A push wire, 0.8 mm thick, works the knee lock of a leg brace, and this piece guides its upper end. The wire comes up in a 4 mm sheath, which is glued into the piece from below; above it the bare wire slides about 2 mm with some 10 N. Heights are below the knee axis. The knee cover's lower wall lies from 34.9 to 36.3 mm and has a notch 4.3 mm wide for the piece. Beneath it, the shank shell has a hole of 6.4 mm that ends on a step at 68.5 mm. When the clinic trims the lock, the sheath turns, and the piece has to turn with it without moving up or down. Sweat reaches it, and 100 are made a year.

The piece must be free to turn but not to slide, so the two neighbours trap it. A 6 mm body stands on the shell's step. At its top a neck of 4 mm, 2 mm long, passes through the cover's notch, and the shoulder below it sits 0.2 mm under the cover. The whole is 34 mm long.

A 4 mm socket, 27 mm deep, gives the glued sheath a long hold and leaves a 1 mm wall. Above it the bore narrows to 1.25 mm, which keeps the thin wire straight where it leaves the sheath.

The material is PA12, which slides well on steel and doesn't rust. PA6 slides as well, but it fails in sweat. Soaked, it grows by some 1.5%, which is 0.5 mm on the 32 mm below the shoulder; the 0.2 mm of play would be gone, and the piece would jam under the cover and no longer turn. PA12 grows by only about 0.3%, or 0.1 mm, so 0.1 mm of play is left. The piece is sawn from rod, the neck is turned, and the bores are drilled from both ends.

CAD program (CadQuery, mm):

```python
"""Conduit, of PA12, which swells less in sweat than the play under the cover. z runs up from its lower end, which stands on the shell's step, 68.5 mm below the knee axis."""

import cadquery as cq

LEAD_IN, NUT_LEAD = 0.3, 0.2
WIRE_HOLE = 1.25
SHEATH_D = 4
CONDUIT_D = 6
CONDUIT_LONG = 34
CONDUIT_SOCKET = 27
CONDUIT_NECK, NECK_LONG = 4, 2  # the conduit turns with the sheath, caught between its seat in the shell and the knee cover

shoulder = CONDUIT_LONG - NECK_LONG
conduit = (
    cq.Workplane("XY")
    .circle(CONDUIT_D / 2)
    .extrude(shoulder)
    .faces("<Z")
    .edges()
    .chamfer(NUT_LEAD)
    .faces(">Z")
    .workplane()
    .circle(CONDUIT_NECK / 2)
    .extrude(NECK_LONG)
    .faces(">Z")
    .edges()
    .chamfer(LEAD_IN)
    .faces(">Z")
    .workplane()
    .hole(WIRE_HOLE)
    .faces("<Z")
    .workplane()
    .hole(SHEATH_D, CONDUIT_SOCKET)
)

result = conduit
```
